One of a pair, this piece turns a ram's push into the lifting moment of a floor jack's arm. Measured in the arm's frame from its pivot axis (x along the arm, z up, y from the middle), it joins a 40 mm pivot tube at the origin, the underside of the arm's top web at z 14 from x 15 onward, and a cross wall at x 136. At x -31, z -85 it holds one end of a 30 mm pin that pushes it forward with up to 48 kN. A reservoir reaches out to y 37.5 and a drag link begins at y 47. Between them a trunnion's neck, 35 mm across, swings on a 140 mm radius about the pin, downward from x 107, z -62. The shop makes 40,000 a year.

The room across is 9.5 mm, so the ear is a flat 8 mm plate of S355, 1 mm from the reservoir and 0.5 mm from the drag link. Blanking suits a flat shape in this number.

The pin bears on it with 48,000 / (30 × 8) = 200 MPa. About 11 mm of metal is left round the hole at the heel. The hole is punched small and bored after welding, in line with the one that holds the pin's other end.

The ear is welded to all three neighbours: a half-round seat of 20.2 mm radius fits under the pivot tube, the top edge runs along the web, and the front edge, 58 mm high, meets the cross wall. From the heel the lower edge rises in a wide curve to z -44, which leaves about 1 mm over the trunnion's neck when the arm is down.

The model, in OpenSCAD:

```openscad
// Crank ear, drawn flat from the pivot axis: x and y here are the arm's x and z, and z runs through the plate's thickness.

$fn = 180;

PLATE_T = 8;
SHEET_T = 6;
ARM_TOP = 20;
HEEL = [[-27, 0, 3], [-27, -36, 20], [-57, -66, 25], [-57, -114, 26]];  // corners [x, y, radius] from the pivot tube round the ear pin
TUBE_D = 40;
BULKHEAD_X = 136;
BULKHEAD_TOP = ARM_TOP - SHEET_T;
NOTCH = TUBE_D / 2 + 0.2;
EAR_R = 90;
EAR_LAG = 20;
EAR = [each HEEL, [38, -102, 60], [82, -44, 48], [BULKHEAD_X, -44]];
EAR_PIN_D = 30;

// A point of the side view, turned nose-up about the origin.
function turned(x, z, angle) =
    [x * cos(angle) - z * sin(angle), x * sin(angle) + z * cos(angle)];

EAR_PIN = turned(0, -EAR_R, -EAR_LAG);

function unit(v) = v / norm(v);
function xy(p) = [p[0], p[1]];

// Points of an arc; a negative sweep runs clockwise.
function arc(centre, r, start, sweep) =
    let (n = ceil($fn * abs(sweep) / 360))
    [for (i = [0:n]) let (a = start + sweep * i / n) centre + r * [cos(a), sin(a)]];

// Arc that rounds a corner [x, y, radius] between its two neighbours.
function rounded(before, corner, after) =
    let (
        p = xy(corner),
        r = corner[2],
        u = unit(xy(before) - p),
        v = unit(xy(after) - p),
        half = acos(u * v) / 2,
        centre = p + unit(u + v) * r / sin(half),
        from = p + u * r / tan(half) - centre
    )
    arc(centre, r, atan2(from[1], from[0]), sign(cross(v, u)) * (180 - 2 * half));

module profile() {
    path = [[-NOTCH, 0], each EAR];
    polygon([
        [BULKHEAD_X, BULKHEAD_TOP],
        [NOTCH, BULKHEAD_TOP],
        each arc([0, 0], NOTCH, 0, -180),
        // Each rounded corner has its own radius
        for (i = [1:len(path) - 2]) each rounded(path[i - 1], path[i], path[i + 1]),
        [BULKHEAD_X, -44]
    ]);
}

linear_extrude(PLATE_T)
    difference() {
        profile();
        translate(EAR_PIN) circle(d = EAR_PIN_D);
    }
```
